- A driven shaft that winds up waste liner. The liner's card core slips on it between felt pads, held by clamping collars on the shaft.
- Core: bore 30.5 mm, outside 40 mm, 80 mm long, at mid-length. A full one slides off over the right end with the shaft lifted out.
- Datum: the middle between two side plates, 384 mm apart inside. Each has an open fork, 8.5 mm deep, for a 6001 bearing (12 x 28 x 8 mm).
- Drive: a 5 mm round belt, 168 mm left of the middle, from a roller on which it runs at 39 mm pitch diameter.
- The liner leaves that roller at a 40 mm diameter; the empty core must run clearly faster, so the liner stays tight.
- Load: roll and liner pull together 25 N; about 70 rpm.
- 20 a year.

The core's 30.5 mm bore sets the body at 30 mm, over which it turns freely. The 28 mm bearings are smaller than that bore, so a full roll slides off past the bearing once one collar is removed.

The body ends in 17 mm shoulders at ±192 mm, which touch only the inner rings, and in 12 mm journals 8 mm long. That makes 400 mm overall and leaves 0.5 mm of end play in each fork.

The belt groove is 5 mm wide with a 22 mm root, so the belt runs at 27 mm. The shaft turns 39 / 27 = 1.44 times as fast as the driving roller. With equal 40 mm diameters, the empty core runs 44 % fast and the felt slips.

At 25 N the bending stress is about 1 MPa, so aluminium is ample and light to lift out. The shaft is turned from bar, one end after the other, and left bare.

The model, in build123d:

```python
"""Take-up. Its axis is z, with the left end at -z; z = 0 is the middle between the side plates."""

from build123d import *

LEAD_IN = 0.5
BEARINGS = {"688": (8, 16, 5, 10.6), "6001": (12, 28, 8, 17.1), "3001": (12, 28, 12, 17.1), "6002": (15, 32, 9, 20.4), "6802": (15, 24, 5, 17.9), "7204": (20, 47, 14, 28.6)}
PLATE_X = 192
SHOULDER_L = 2
TAKE_UP_D = 30
CORD_X = -168
CORD_D = 5
TAKE_UP_GROOVE_D = 22
CUT = Mode.SUBTRACT


def outline(points, plane=Plane.XY, radius=0):
    with BuildSketch(plane) as sketch:
        with BuildLine():
            Polyline(*points, close=True)
        make_face()
        if radius:
            fillet(sketch.vertices(), radius)
    return sketch.sketch


def half_section(points):
    return outline(points, Plane.XZ)


def stepped(start, steps):
    """Half section of a shaft from start through steps of (diameter, end), chamfered at every outside corner."""
    points, before = [(0, start)], 0
    for k, (d, end) in enumerate(steps):
        r, after = d / 2, steps[k + 1][0] / 2 if k + 1 < len(steps) else 0
        points += [(r - LEAD_IN, start), (r, start + LEAD_IN)] if r > before + LEAD_IN else [(r, start)]
        points += [(r, end - LEAD_IN), (r - LEAD_IN, end)] if r > after + LEAD_IN else [(r, end)]
        start, before = end, r
    return half_section([*points, (0, start)])


def roller_steps(d, seat_x, kind, end=None):
    """A body between two shoulders and two journals; end lengthens the upper journal."""
    bore, _, width, shoulder = BEARINGS[kind]
    collar, body = int(shoulder), seat_x - SHOULDER_L
    return -seat_x - width, [(bore, -seat_x), (collar, -body), (d, body), (collar, seat_x), (bore, end or seat_x + width)]


def cord_groove(root, outside):
    with BuildSketch(Plane.XZ) as sketch:
        with Locations(((root + CORD_D) / 2, CORD_X)):
            Circle(CORD_D / 2)
            Rectangle(outside - root, CORD_D, align=(Align.MIN, Align.CENTER))
    return sketch.sketch


with BuildPart() as piece:
    revolve(stepped(*roller_steps(TAKE_UP_D, PLATE_X, "6001")), Axis.Z)
    revolve(cord_groove(TAKE_UP_GROOVE_D, TAKE_UP_D), Axis.Z, mode=CUT)

result = piece.part
```
